Four 1 litre solvent bottles, each 101 mm across and 230 mm high, stand in this part on top of a laboratory instrument; if one breaks, its litre must stay inside and drain away. The part rests on the steel deck of a cabinet 358 mm wide, 548 mm above the bench, and bottles are lifted over its edge under a shelf at 900 mm. In mm from the cabinet's middle (x) and rear face (y), tapping screws of 2.9 come 8.3 up through the deck at x = ±60, y = 86 and 186, and a polypropylene drain spout, to be joined without a seal, has a socket 15.2 across and 2 deep at x = -130, y = 36, whose floor is level with the deck. In front, from x = -179 to 91, the back of a screen's bezel leans from y = 272 at the deck to 266.7 at its top, 38 above; beside it a cover's edge leans from y = 273 at the deck to 264.3 at 62 above it. Allow for 160 N, water, alcohols, hexane, ethyl acetate and dichloromethane, and 600 a year.

A leak here would run into the instrument, so the tray is moulded in one piece without seams. Polypropylene stands up to the alcohols and to short spills of the other solvents, though hexane and dichloromethane swell it in time. It also welds to the polypropylene spout.

The floor is 322 x 227 mm and takes the bottles two by two, which need 202 mm each way. The well is 50 mm deep: 3.7 L less 4 x 0.4 L for the bottles leaves about 2 L, twice what one can spill. The rim ends at 610 mm, so a bottle lifted over it reaches 840 mm, under the shelf.

Walls and floor are 3 mm. The rim is hollow and open below, because a solid one would sink and warp. Three ribs, 2.2 mm thick to limit sink marks, help to pass the load to the deck 9 mm below.

The screw bosses are blind, and an 8.3 mm screw end stays below the floor.

CAD program (CadQuery, mm):

```python
"""Bottle tray."""

from math import radians, tan
import cadquery as cq

HALF = 179
HEIGHT = 610
TOP = 548
LEAN = 8
TOP_DRAIN = (-130, 0, 528)
WALL, DRAFT, PILOT = 3, 1, 2.4
TRAY_D, TRAY_H, TRAY_RIM, TRAY_FLOOR, TRAY_DRAIN_Y = 272, HEIGHT - TOP, 16, 12, 36
TRAY_BOSSES = [(x, y) for x in (-60, 60) for y in (86, 186)]
DRAIN_BOSS_D = 15


def lean(z):
    """The y of the slanted seam behind the bezel."""
    return TRAY_D + (TOP - z) * tan(radians(LEAN))


def drafted(xs, ys, z0, z1, r, draft=DRAFT):
    """A rounded block that narrows from z0 toward z1."""
    outline = cq.Sketch().rect(xs[1] - xs[0], ys[1] - ys[0]).vertices().fillet(r)
    plane = cq.Plane(
        origin=(sum(xs) / 2, sum(ys) / 2, z0),
        xDir=(1, 0, 0),
        normal=(0, 0, 1 if z1 > z0 else -1),
    )
    return cq.Workplane(plane).placeSketch(outline).extrude(abs(z1 - z0), taper=draft)


def cone(point, z0, r0, r1, height):
    return cq.Workplane(obj=cq.Solid.makeCone(r0, r1, height, cq.Vector(*point, z0)))


def bosses(body, points, z0, z1, d=6.5, cored=True):
    """Cored bosses that hang from a wall at z1."""
    h = z1 - z0
    for p in points:
        body = body.union(cone(p, z0, d / 2, d / 2 + h * tan(radians(DRAFT)), h))
        if cored:
            body = body.cut(cone(p, z0, PILOT / 2, PILOT / 2 - h * tan(radians(0.6)), h))
    return body


def drain_boss(body, point, floor):
    body = bosses(body, [point], floor - TRAY_FLOOR, floor - WALL, DRAIN_BOSS_D, False)
    return body.cut(cone(point, floor - TRAY_FLOOR, 4.5, 4.2, TRAY_FLOOR))


def tray_form(inset=0):
    top, slope = TRAY_H - inset, tan(radians(DRAFT))
    rim = TRAY_RIM - inset
    form = (
        cq.Workplane("XY", origin=(0, TRAY_D / 2, 0))
        .rect(2 * (HALF - inset), TRAY_D - 2 * inset)
        .extrude(top, taper=DRAFT)
    )
    back = (
        cq.Workplane("YZ", origin=(-HALF, 0, 0))
        .polyline([
            (TRAY_D - 0.3 - inset, 0),
            (TRAY_D + 1, 0),
            (TRAY_D + 1, TRAY_H),
            (lean(HEIGHT) - 0.3 - inset, TRAY_H),
        ])
        .close()
        .extrude(2 * HALF)
    )
    form = form.cut(back).edges("not <Z").fillet(4.5 - inset)
    form = form.cut(
        drafted(
            (rim - HALF, HALF - rim),
            (rim + TRAY_H * slope, lean(HEIGHT) - rim),
            TRAY_H, TRAY_FLOOR - inset, 10 + inset, 2,
        )
    )
    brim = form.faces("|Z").faces(">Z").val()
    form = form.newObject(brim.innerWires()[0].Edges()).fillet(4 - inset)
    return form.faces("|Z").faces(">Z[1]").edges().fillet(2 + inset)


tray = tray_form().cut(tray_form(WALL))
for x in range(-100, 101, 100):  # ribs that pass the bottles' weight to the deck
    tray = tray.union(drafted((x - 1.1, x + 1.1), (30, TRAY_D - 40), TRAY_FLOOR - WALL, 0, 0.8))
tray = bosses(tray, TRAY_BOSSES, 0, TRAY_FLOOR - WALL)
tray = drain_boss(tray, (TOP_DRAIN[0], TRAY_DRAIN_Y), TRAY_FLOOR)

result = tray
```
